In a robot's wrist this part is fixed to the tilting body; it holds a drive shaft on two 10 × 22 × 6 mm ball bearings, which must locate the shaft both ways, and itself runs in a 40 × 52 × 7 mm bearing in the fork, with about 200 N of radial load from the held payload. Along the tilt axis from the body's milled face, the body offers a 44 mm bore and four M4 threads on a 54 mm circle; the shaft's bearings start at −7.5 and +13 mm and its 13 × 22 × 5 mm seal at +25, the 22 mm hub of its gear ends at −10 with a 13 mm spacer from there to the inner bearing, the fork's 42 × 52 × 4 mm seal lies at +11 and its bearing at +18, the fork's fixed parts begin at +9.5 and a pulley at +31.5. It goes in through a 72 mm hole, meets grease on the inside and dust outside, and 300 are needed a year.

Two bearings and a seal sit inside, and another bearing and seal run outside, so everything must share one axis. That makes it a turned part. C45 steel gives the outer seal's lip a better running surface than aluminium and holds the press fit of the 40 mm bearing.

Inside, one 22 mm bore runs in from the outer end, so both shaft bearings line up. A lip with a 19 mm hole stops the inner bearing, and a circlip groove at +19 mm stops the outer one. Between them they hold the shaft both ways.

Outside, a 43.96 mm spigot centres the sleeve in the body. The flange is 66 mm across, to pass the 72 mm hole, and 8 mm thick, which leaves 1.5 mm to the fork; its screw heads are sunk for the same reason. The flange is bedded on the body with liquid sealant, which keeps grease in and dust out at that joint. Then come a 42 mm land for the seal and a step down to 40 mm, against which the bearing seats. The sleeve ends 0.5 mm short of the pulley. The 200 N hardly stresses a wall of at least 8 mm.

The part in build123d (millimetres):

```python
"""Wrist sleeve. z runs outward along the tilt axis, and the body's milled face lies at z = 38 (NECK_Y)."""

import math
from typing import NamedTuple
from build123d import *

UP = Rot(0, 0, 0)
PITCH = {3: 0.5, 4: 0.7, 5: 0.8, 6: 1, 8: 1.25, 10: 1.5, 12: 1.75, 16: 2}
CLEAR = {3: 3.4, 4: 4.5, 5: 5.5, 6: 6.6, 8: 9, 10: 11, 12: 13.5, 16: 18}
LEAD_IN = 0.8  # chamfer of seats and spigots
PLAY = 0.04  # comes off the diameter of a spigot


class Holes(NamedTuple):
    """Like holes. Each place is a mouth, with z out of the metal."""

    name: str
    at: list
    d: float
    depth: float
    kind: str = "clear"  # clear or tap through: right through; tap or ream: to that depth; spot: a flat seat
    sink: tuple = ()  # counterbore: diameter, depth
    fine: float = 0  # pitch, if not coarse

    @property
    def pitch(self):
        return self.fine or PITCH[self.d]

    @property
    def drill(self):
        return {6.75: 6.8}.get(self.d - self.pitch, round(self.d - self.pitch, 2)) if "tap" in self.kind else self.d

    @property
    def drilled(self):
        return self.depth + (2.5 * self.pitch if self.kind == "tap" else 0)

    def seats(self, height=0):
        """Where the heads of the screws bear."""
        return [p * Pos(0, 0, height - (self.sink[1] if self.sink else 0)) for p in self.at]


class Seat(NamedTuple):
    """A machined bore with a lead-in. Its place is the mouth, with z out of the metal."""

    name: str
    at: Location
    d: float
    depth: float
    cored: float = 0  # diameter of the hole in the blank
    lead: float = LEAD_IN


class Flat(NamedTuple):
    """A milled face or pocket. Its place is on the floor, and its outline runs round circles (x, y, r)."""

    name: str
    at: Location
    circles: list
    height: float


def ring(place, pcd, angles, start=0):
    """Places on a screw circle: so many evenly spaced, or at the angles listed."""
    angles = [start + 360 * k / angles for k in range(angles)] if isinstance(angles, int) else angles
    return [place * Pos(*polar(pcd / 2, a)) for a in angles]


def polar(r, angle, about=(0, 0)):
    return about[0] + r * math.cos(math.radians(angle)), about[1] + r * math.sin(math.radians(angle))


def turned(profile, at=UP):
    """A solid of revolution from (r, z) corners; a third number rounds that corner."""
    return Solid.revolve(Plane.XZ * Face(outline(profile)), 360, Axis.Z).moved(at)


def cutters(f):
    if isinstance(f, Flat):
        return [prism(band(f.circles), 0, f.height, f.at)]
    r = f.d / 2
    if isinstance(f, Seat):
        mouth = [(0, 0.5), (r + f.lead + 0.5, 0.5), (r, -f.lead)] if f.lead else [(0, 0), (r, 0)]
        return [turned([*mouth, (r, -f.depth), (0, -f.depth)], f.at)]
    side = [(0, 0), (f.sink[0] / 2, 0), (f.sink[0] / 2, -f.sink[1]), (r, -f.sink[1])] if f.sink else [(0, 0), (r, 0)]
    tail = [(f.drill / 2, -f.depth), (f.drill / 2, -f.drilled)] if f.kind == "tap" else []
    point = 0.18 * f.drill if f.kind in ("tap", "ream") else 0
    return [turned([*side, (r, -f.depth), *tail, (0, -f.drilled - point)], p) for p in f.at]


def cut(*features):
    """Takes holes and seats out of the part that is being built."""
    add([c for f in features for c in cutters(f)], mode=Mode.SUBTRACT)


def outline(corners):
    """A closed wire through (x, y) corners; a third number rounds that corner."""
    points, runs = [Vector(c[0], c[1]) for c in corners], []
    for k, (c, p) in enumerate(zip(corners, points)):
        if len(c) < 3:
            runs.append([p])
            continue
        a, b = (points[k - 1] - p).normalized(), (points[(k + 1) % len(points)] - p).normalized()
        half = math.acos(a.dot(b)) / 2
        runs.append([p + a * (c[2] / math.tan(half)), p + (a + b).normalized() * (c[2] / math.sin(half) - c[2]), p + b * (c[2] / math.tan(half))])
    return joined(runs)


def joined(runs):
    edges = []
    for run, after in zip(runs, runs[1:] + runs[:1]):
        if len(run) == 3:
            edges.append(Edge.make_three_point_arc(*run))
        edges.append(Edge.make_line(run[-1], after[0]))
    return Wire(edges)


def band(circles, inset=0):
    """A wire drawn anticlockwise round circles (x, y, r), as a belt lies; a negative r is a hollow."""
    circles, runs = [(x, y, r - inset) for x, y, r in circles], []
    if len(circles) == 1:
        return Wire.make_circle(circles[0][2], Plane((*circles[0][:2], 0)))
    normals = [math.degrees(math.atan2(b[1] - a[1], b[0] - a[0]) - math.acos((a[2] - b[2]) / math.dist(a[:2], b[:2]))) for a, b in zip(circles, circles[1:] + circles[:1])]
    for (x, y, r), start, end in zip(circles, normals[-1:] + normals, normals):
        sweep = (end - start) % 360 if r > 0 else -((start - end) % 360)
        runs.append([Vector(polar(r, start + f * sweep, (x, y))) for f in ((0, 0.5, 1) if r else (0,))])
    return joined(runs)


def prism(wire, z0, z1, at=UP):
    return Solid.extrude(Face(wire), (0, 0, z1 - z0)).moved(at * Pos(0, 0, z0))


MITRE_BACK = 28
MITRE_SPACER = (10.2, 13, 2.5)
NECK_R = 33
NECK_Y = 38
SLEEVE_D = 44
SLEEVE_PCD = 54
SUPPORT, SUPPORT_SEAL = (40, 52, 7), (42, 52, 4)  # ball bearing 6808, and its oil seal
CROSS_BEARING, CROSS_BEARING_Y = (10, 22, 6), (MITRE_BACK + MITRE_SPACER[2], 51)  # ball bearings 6900
SUPPORT_Y = 56
SLEEVE_END = 69
CLIP_D, CLIP_Y = 23, (CROSS_BEARING_Y[1] + CROSS_BEARING[2], CROSS_BEARING_Y[1] + CROSS_BEARING[2] + 1.1)
CROSS_SEAT_R = (CROSS_BEARING[1] + 0.01) / 2
SUPPORT_FIT_R, SEAL_LAND_R = (SUPPORT[0] + 0.01) / 2, SUPPORT_SEAL[0] / 2  # k5, h11
SLEEVE_PROFILE = [(9.5, 29), (SLEEVE_D / 2 - 0.82, 29), (SLEEVE_D / 2 - PLAY / 2, 29.8), (SLEEVE_D / 2 - PLAY / 2, NECK_Y), (NECK_R, NECK_Y), (NECK_R, 45.5), (NECK_R - 0.5, 46), (SEAL_LAND_R, 46), (SEAL_LAND_R, SUPPORT_Y - 1), (SEAL_LAND_R - 0.3, SUPPORT_Y), (SUPPORT_FIT_R, SUPPORT_Y), (SUPPORT_FIT_R, SUPPORT_Y + SUPPORT[2] + 0.5), (19.4, SLEEVE_END), (11.4, SLEEVE_END), (CROSS_SEAT_R, SLEEVE_END - 0.4), (CROSS_SEAT_R, CLIP_Y[1]), (CLIP_D / 2, CLIP_Y[1]), (CLIP_D / 2, CLIP_Y[0]), (CROSS_SEAT_R, CLIP_Y[0]), (CROSS_SEAT_R, CROSS_BEARING_Y[0]), (9.5, CROSS_BEARING_Y[0])]
SLEEVE_HOLES = Holes("screw holes", ring(Pos(0, 0, 46), SLEEVE_PCD, 4, 45), CLEAR[4], 46 - NECK_Y, sink=(8, 4.5))

with BuildPart() as sleeve:
    add(turned(SLEEVE_PROFILE))
    cut(SLEEVE_HOLES)

result = sleeve.part
```
